Two of these discs, face to face, form the knuckle of a toy crab's claw. Together they fill an 8 mm layer between two claw beams. A cross shaft, 4.7 mm over arms 1.81 mm thick, runs through the middle and must turn with them. The beams are 60° apart; each is held by a pin along the shaft's direction, 8 mm from its axis, that passes through both discs.

The pin's barrel is 4.8 mm. Its collar, 5.75 mm across, sinks 0.7 mm past the pair's outer plane, and its lips slope out from 6.9 mm past that plane to 5.2 mm across at 7.3 mm. Pins may enter from either side. The claw is set by hand and slips at about 0.02 N m. A control box stands 18 mm from the axis. In other builds the disc alone guides a thin cord. Yearly need: 40,000.

At 60° between beams, six holes on an 8 mm radius let a child fit the claw at any of six turns. Each disc is 3.9 mm thick, so the pair measures 7.8 mm. Every pin hole has a 0.8 mm counterbore on both faces, so either disc can be the outer one, and collar and lips always find their room.

A diameter of 24 mm leaves room for a cord groove 0.8 mm deep outside the holes, with at least 0.7 mm of wall between, and clears the control box by 6 mm.

The loads are a child's touch, so ABS will do. ABS doesn't give much round a short cross hole, so a slot 10 × 1 mm lengthens one arm of the cross and lets the hole spring over the shaft.

It is injection moulded. Two side jaws form the groove. The faces are sunk by 0.3 mm between hub and rim, and the gate is there, between two pin holes, so that its vestige doesn't hold the discs apart.

CAD program (build123d, mm):

```python
"""Pulley."""

import math
from functools import cache
from build123d import *

PITCH = 8
BEAM_T = 7.8
HOLE_D, HOLE_L, SINK_D = 4.85, 6.2, 6.2  # standard brick pin hole: bore at its waist, length between the counterbores, counterbore
CROSS_SPAN, CROSS_ARM, CROSS_LAND = 4.8, 1.8, 5  # standard brick cross hole
CROSS_PLAY, GRIP_GAP = 0.05, 1.74  # its flanks only guide the axle; two pairs of pads grip it
GRIP_AT, GRIP_W, GRIP_LAND, GRIP_L = 1.65, 0.6, 0.6, 2.2  # a pad: from the axis, width, length at its top and at its foot
DRAFT = 0.7
GEAR_HUB_D = 6.9
PULLEY_D, PULLEY_T, PULLEY_GROOVE, PULLEY_RECESS_R = 24, 3.9, 0.8, 11
PULLEY_SLOT = (10, 1)  # it lets the cross hole spring


def slope(height, angle=DRAFT):
    return height * math.tan(math.radians(angle))


def turned(points, axis=Axis.Z):
    """A solid of revolution from (radius, height) points; about X they are (x, radius)."""
    with BuildPart() as solid:
        with BuildSketch(Plane.XZ if axis == Axis.Z else Plane.XY):
            with BuildLine():
                Polyline(*points, close=True)
            make_face()
        revolve(axis=axis)
    return solid.part


def cross(span, arm):
    with BuildSketch() as section:
        Rectangle(span, arm)
        Rectangle(arm, span)
    return section.sketch


@cache
def cross_hole(length=PITCH):
    """The standard cross hole along Z: it guides over its middle, grips by ramped pads at its waist and widens toward its mouths."""
    arm = CROSS_ARM + CROSS_PLAY
    pad = [(GRIP_GAP / 2, 0), (arm / 2, 0), (arm / 2, GRIP_L / 2), (GRIP_GAP / 2, GRIP_LAND / 2)]
    with BuildPart() as hole:
        extrude(cross(CROSS_SPAN, arm), amount=CROSS_LAND / 2)
        with BuildSketch(Plane.XZ.offset(GRIP_AT), Plane.XZ.offset(-GRIP_AT)):
            Polygon(*pad, align=None)
            mirror(about=Plane.YZ)
        extrude(amount=GRIP_W / 2, both=True, mode=Mode.SUBTRACT)
        flare = 2 * slope((length - CROSS_LAND) / 2)
        with BuildSketch(Plane.XY.offset(length / 2).reverse()):
            add(cross(CROSS_SPAN + flare, arm + flare))
        extrude(amount=(length - CROSS_LAND) / 2, taper=DRAFT)
        mirror(about=Plane.XY)
    return hole.part


r, half, web = PULLEY_D / 2, PULLEY_T / 2, PULLEY_T / 2 - 0.3
side = [(GEAR_HUB_D / 2, half), (GEAR_HUB_D / 2 + 0.3, web), (PULLEY_RECESS_R - 0.3, web), (PULLEY_RECESS_R, half), (r, half), (r, 1), (r - PULLEY_GROOVE, 0.3)]
with BuildPart() as pulley:
    add(turned([(0, half), *side, *[(x, -z) for x, z in side[::-1]], (0, -half)]))
    with PolarLocations(PITCH, 6):
        Hole(HOLE_D / 2)
        with Locations((0, 0, half), (0, 0, -half)):
            Cylinder(SINK_D / 2, BEAM_T - HOLE_L, mode=Mode.SUBTRACT)
    add(cross_hole(), mode=Mode.SUBTRACT)
    with BuildSketch():
        SlotOverall(*PULLEY_SLOT, rotation=90)
    extrude(amount=half, both=True, mode=Mode.SUBTRACT)

result = pulley.part
```
